- Stop key of a seabed crawler: pushed in, it lets the drives run; pulled out, it stops them.
- Socket: a bore 16 across and 20 deep, with a detent groove in its wall, open to the sea. A reed switch lies 8 mm behind its floor.
- A bought rubber cap, 20 long with a 1.5 mm end, is glued over the key's stem, grips the bore and snaps into the groove. It fits a 12 mm stem and lets go at about 65 N.
- The key carries a magnet, 8 across and 5 long, which must come as near the switch as the cap allows.
- It is pulled straight out with a gloved hand, or by a 3 mm cord tied to it.
- Sand, seawater, drops on stone.
- 20 a year.

The key must not draw the magnet's field away from the switch, and it lives in the sea. Stainless 316 is practically non-magnetic and survives both water and drops. It is turned from bar in one piece.

The stem is 12 across and 18.5 long: the bore's 20 less the cap's end of 1.5. The magnet is glued into a pocket in its tip, so its face stands 9.5 from the switch.

Outside the socket a neck of 22 runs for 14 mm and ends in a collar of 30. Gloved fingers hook behind the collar and pull in line with the bore.

Beyond it an 11 mm tail has a 4.5 cross hole for the 3 mm cord. The hole is on the axis, so the cord pulls straight too.

The model, in FreeCAD:

```python
"""Power key."""

import FreeCAD as App
import Part
from FreeCAD import Vector

SOCKET_DEPTH = 20
SOUTH = Vector(0, -1, 0)


def half_section(points):
    """The face between the points (radius, z), ready to revolve."""
    corners = [Vector(r, 0, z) for r, z in points]
    return Part.Face(Part.makePolygon(corners + corners[:1]))


def turned(outside):
    """The section of a turned piece; the list of (radius, z) runs toward +Z."""
    return half_section([*outside, (0, outside[-1][1]), (0, outside[0][1])])


KEY_STEM, KEY_MAGNET = SOCKET_DEPTH - 1.5, (8.05, 5)
KEY_SHAPE = [(5.5, -KEY_STEM), (6, 0.5 - KEY_STEM), (6, 0), (11, 0), (11, 14), (14.5, 14), (15, 14.5), (15, 19), (14, 20), (5.5, 20), (5.5, 31), (4.5, 32)]

key = turned(KEY_SHAPE).revolve(Vector(0, 0, 0), Vector(0, 0, 1), 360)
magnet = Part.makeCylinder(KEY_MAGNET[0] / 2, KEY_MAGNET[1], Vector(0, 0, -KEY_STEM))
# The eye's cutter runs 1 mm past the key on both sides
eye = Part.makeCylinder(4.5 / 2, 11 + 2, Vector(0, 5.5 + 1, 26), SOUTH)
key = key.cut(magnet).cut(eye)

result = key
Part.show(result)
```
